Design the first reduction gear of a mini servo. It takes the motor's drive low in the case and passes it on higher up.

It runs on a fixed 1.4 mm pin. Datum: the top of the 3.6 mm pedestal that the pin stands in, on which the gear rests; z up, mm.
- Well round the pedestal: 8.8 across, floor at -2.3.
- Driving pinion: 9 teeth, module 0.2, shifted +0.5, 5.0 away, from -2.7 to -1.3. Ratio 41:9.
- Driven wheel: 43 teeth, module 0.2, shifted -0.5, 5.5 away on the same side, from 1.3 to 2.1. Ratio 43:12.
- Output shaft: 3.6 across, 6.3 away on the other side. Its wheel passes overhead at 2.45.
- The next gear on the pin rests on this one at 2.25.

Stall torque 0.018 N·m, up to 6,500 rpm, greased, any attitude. 10,000 a year.

The two meshes lie on either side of the pedestal's top, so the gear is a cup: it hangs its wheel down round the pedestal and stands its pinion on the closed end.

A hob has no run-out where the pinion meets that wider end, and pressing in a separate pinion would strain a rim of 0.34 mm. One piece of metal-injection-moulded 16MnCr5, case-hardened, avoids both. The cup is drafted inside and out to leave the tool.

The wheel has 41 teeth, 0.8 mm wide and 8.4 mm across. That leaves 0.2 mm to the well all round and below. The cup's bore starts at 4 mm, 0.2 mm clear of the pedestal, and its wall is 0.8 mm.

The 12-tooth pinion is 1.1 mm long. A plain 2 mm boss stands 0.15 mm beyond it, so the next gear rubs on that and not on teeth. The bore has 0.015 mm of play, with a chamfer at the end that meets the pin first.

The part in build123d (millimetres):

```python
"""First gear. z = 0 is the face that the pinion stands on, 1.0 above the pedestal's top."""

import math
from build123d import *

MESH_1 = (0.2, 9, 41, 0.5)                       # motor pinion to wheel 1
MESH_2 = (0.2, 12, 43, 0.5)                      # pinion 1 to wheel 2
TIP_TRIM = 0.2                                   # in modules, off the pinions' tips, which leaves them lands over 0.4 modules
BACKLASH = 0.015                                 # off each tooth
ROOT_CLEARANCE = 0.25                            # in modules; the root is rounded within it


def pinion_of(mesh):
    return dict(module=mesh[0], teeth=mesh[1], shift=mesh[3], trim=TIP_TRIM)


def wheel_of(mesh):
    return dict(module=mesh[0], teeth=mesh[2], shift=-mesh[3])


def tip_d(module, teeth, shift, trim=0):
    return module * (teeth + 2 + 2 * shift - 2 * trim)


def root_d(module, teeth, shift):
    return module * (teeth - 2 - 2 * ROOT_CLEARANCE + 2 * shift)


MIDDLE_PIN_D = 1.4
PIN_PLAY = 0.015                                 # in the gears' bores: reamed before hardening, where a gear maker laps them after
BORE_LEAD = 0.1                                  # chamfer at the end of a bore that meets the pin first
HUB_D, THRUST_H = 2.6, 0.15                      # a gear thrusts on its hub and on a plain boss beyond its pinion, never on teeth
CUP_D, CUP_BORE, CUP_DRAFT = 5.6, 4, 0.1         # wheel 1 hangs on a cup round the pedestal
GEAR_1 = dict(wheel=wheel_of(MESH_1), pinion=pinion_of(MESH_2), face=0.8, web=0.85, hub=0.15, drop=2.3, phase=0.5, length=1.1, boss=2, pin=MIDDLE_PIN_D)
UP = (Align.CENTER, Align.CENTER, Align.MIN)
DOWN = (Align.CENTER, Align.CENTER, Align.MAX)


def level(z):
    return Plane.XY.offset(z)


def polar(radius, angle):
    return radius * math.cos(angle), radius * math.sin(angle)


def toothed(module, teeth, shift, trim=0, pressure_angle=20, outside=None, backlash=BACKLASH, phase=0):
    """Outline of an involute gear with a tooth on +X; outside: a blank smaller than the full tips."""
    pressure = math.radians(pressure_angle)
    base = module * teeth / 2 * math.cos(pressure)
    root, tip = root_d(module, teeth, shift) / 2, (outside or tip_d(module, teeth, shift, trim)) / 2
    thickness = module * (math.pi / 2 + 2 * shift * math.tan(pressure)) - backlash

    def half_tooth(radius):
        angle = math.acos(min(base / radius, 1))
        return thickness / (module * teeth) + math.tan(pressure) - pressure - math.tan(angle) + angle

    foot = root + ROOT_CLEARANCE * module
    flank = [foot + (tip - foot) * k / 4 for k in range(5)]
    with BuildSketch() as outline:
        with BuildLine():
            for tooth in range(teeth):
                at, pitch = 2 * math.pi * (tooth + phase) / teeth, 2 * math.pi / teeth
                rising = [polar(r, at - half_tooth(r)) for r in flank]
                falling = [polar(r, at + half_tooth(r)) for r in reversed(flank)]
                Spline(*rising)
                ThreePointArc(rising[-1], polar(tip, at), falling[0])
                Spline(*falling)
                ThreePointArc(falling[-1], polar(root, at + pitch / 2), polar(foot, at + pitch - half_tooth(foot)))
        make_face()
    return outline.sketch


def rim(part, z, diameter):
    """The round edges of that diameter at that height."""
    return [e for e in part.edges().filter_by(GeomType.CIRCLE) if abs(e.arc_center.Z - z) < 1e-4 and abs(2 * e.radius - diameter) < 1e-4]


gear = GEAR_1
pinion_first = False

# Moulded as one, where a gear maker with finer hobs presses a pinion into its wheel
bore, web, back = gear["pin"] + PIN_PLAY, gear["web"], gear["drop"] + gear["face"]
with BuildPart() as part:
    with BuildSketch(level(-back)):
        add(toothed(**gear["wheel"]))
    extrude(amount=gear["face"])
    if gear["drop"]:
        Cone(CUP_D / 2 + CUP_DRAFT, CUP_D / 2, gear["drop"], align=DOWN)
        with Locations((0, 0, -web)):
            Cone(CUP_BORE / 2 + CUP_DRAFT, CUP_BORE / 2, back - web, align=DOWN, mode=Mode.SUBTRACT)
    extrude(toothed(**gear["pinion"], phase=gear["phase"]), amount=gear["length"], dir=(0, 0, 1))
    Cylinder(gear["boss"] / 2, gear["length"] + THRUST_H, align=UP)
    Cylinder(HUB_D / 2, web + gear["hub"], align=DOWN)
    Hole(bore / 2)
    chamfer(rim(part, gear["length"] + THRUST_H if pinion_first else -web - gear["hub"], bore), BORE_LEAD)

result = part.part
```
